Design the blade of one-hand shears that step through PE pipe of 50 x 6.9 mm, outdoors, 30,000 a year. With the blade pivot as origin, X towards the handles and Y up, it turns on a 5.95 mm bolt in 2.98 mm of side room, from -24 degrees, where a 4.95 mm pin at (13, -24.5) stops it, to 61, where a 5 mm dowel at (21.5, 0) does so with up to 4.5 kN. The pipe lies in a 25.5 mm radius about (-31, -33.5), which the edge must have passed at 52 degrees. A pawl pinned at (65, -36.5) at rest, its nose rounded to 1.14 mm, pushes the blade on 8.2 degrees a squeeze with up to 2.37 kN; a second, pinned at (44.5, -44.5), holds each step. The body's wall behind stands at 55.8 mm radius, and a 1 mm spring tip, 28.6 mm out at about 134 degrees, opens the blade.

The blade is cutter and ratchet wheel in one, so it needs a hard edge that does not rust. It is 420 stainless, blanked from strip, its teeth milled, then hardened and ground to 2.7 mm, which leaves 0.28 mm of side play.

- The edge breaks by 18 degrees at a point. On this pipe the straight run from there towards the pivot bites first, some 8 mm from the point, which follows 1.7 degrees later.
- Each side is ground at 4 degrees for a slim wedge and at 14 degrees close to the edge for strength.
- Fifteen teeth at 6.5 degrees leave 1.7 degrees of each squeeze to spare. Their tips run at 55 mm, 0.8 mm clear of the wall.
- The gullets have a 1.25 mm radius, so the pawl's round nose beds in them.
- One notch in the tail gives both stops. Its spur meets the dowel and its back the pin.
- A 5.5 mm hole takes the spring's tip with room to find it.

The model, in FreeCAD:

```python
"""Blade."""

from math import cos, radians, sin, sqrt, tan
import FreeCAD as App
import Part
from FreeCAD import Vector


def polar(radius, angle, about=(0, 0)):
    return about[0] + radius * cos(radians(angle)), about[1] + radius * sin(radians(angle))


BLADE_T = 2.7
BEVELS = [(0.12, 4), (0.02, 14)]  # each side's two grinds: height at the edge, angle
EDGE = [(-67.3, -27.6), (-38.5, -23), (-6.4, -6.5)]
TOOTH_TIP, TOOTH_ROOT, GULLET_R, TOOTH_PITCH, LAST_FLANK, TEETH = 55, 51.5, 1.25, 6.5, -74.8, 15  # the last flank ends the tail
BLADE_BACK = [(*polar(TOOTH_TIP, 22), 0, 56), (13, 46.1, 0), (-14.3, 50.9, 50), (-71.8, -6.5, 12), (-71.8, -12.5, 3)]
BLADE_NOTCH = [(-2.2, -15.5, 10), (3.5, -23.7, 1.5), (8.9, -23, 1.2), (7.6, -18, 4), (13, -6, 10), (14, 12.5, 3), (24.9, 12.5, 4),
               (24.3, -21, 6), (27, -33, 8), (*polar(47, LAST_FLANK), 1.5)]  # its spur meets the dowel, its back the stop pin
SPRING_HOLE, SPRING_HOLE_D = polar(28.5, 138), 5.5
BOLT_HOLE = 6


def outline(corners):
    """The face inside a list of corners."""
    points = [Vector(*corner[:2]) for corner in corners]
    bends = []  # start, middle and end of the fillet at each corner
    for before, point, after, corner in zip(points[-1:] + points[:-1], points, points[1:] + points[:1], corners):
        radius = corner[2]
        if radius:
            back = (before - point).normalize()
            ahead = (after - point).normalize()
            half = back.getAngle(ahead) / 2
            reach = radius / tan(half)
            middle = point + (back + ahead).normalize() * (radius / sin(half) - radius)
            bends.append((point + back * reach, middle, point + ahead * reach))
        else:
            bends.append((point, point, point))

    edges = []
    for corner, bend, following in zip(corners, bends, bends[1:] + bends[:1]):
        if corner[2]:
            edges.append(Part.Arc(*bend).toShape())
        a, b = bend[2], following[0]
        if len(corner) > 3:
            chord = b - a
            sagitta = corner[3] - sqrt(corner[3] ** 2 - (chord.Length / 2) ** 2)
            middle = (a + b) * 0.5 + Vector(chord.y, -chord.x, 0).normalize() * sagitta
            edges.append(Part.Arc(a, middle, b).toShape())
        else:
            edges.append(Part.LineSegment(a, b).toShape())
    return Part.Face(Part.Wire(edges))


def blade_corners():
    """Edge, notch, teeth and back."""
    teeth = []
    for k in range(TEETH):
        flank = LAST_FLANK + k * TOOTH_PITCH
        teeth += [(*polar(TOOTH_ROOT, flank), GULLET_R), (*polar(TOOTH_TIP, flank), 0.5), (*polar(TOOTH_TIP, flank + 1), 1)]
    return [*[(*p, 0) for p in EDGE], *BLADE_NOTCH, *teeth[1:], *BLADE_BACK]


profile = outline(blade_corners())
profile.translate(Vector(0, 0, -BLADE_T / 2))
blade = profile.extrude(Vector(0, 0, BLADE_T))
for (x, y), diameter in [((0, 0), BOLT_HOLE), (SPRING_HOLE, SPRING_HOLE_D)]:
    blade = blade.cut(Part.makeCylinder(diameter / 2, 2 * BLADE_T, Vector(x, y, -BLADE_T)))

tip, point, heel = [Vector(*p) for p in EDGE]
start = tip + (tip - point) * 0.3
along = (point - tip).normalize()
inward = Vector(-along.y, along.x, 0)
edge = Part.makePolygon([start, point, heel])
for z, angle in BEVELS:
    reach = (BLADE_T - z) / tan(radians(angle))
    for side in (1, -1):
        corners = [(-1, side * (z - tan(radians(angle)))), (reach, side * BLADE_T), (-1, side * BLADE_T)]
        section = [start + inward * x + Vector(0, 0, height) for x, height in corners]
        # solid, not Frenet, right corners
        grind = edge.makePipeShell([Part.makePolygon(section + section[:1])], True, False, 1)
        blade = blade.cut(grind)

result = blade.removeSplitter()
Part.show(result)
```
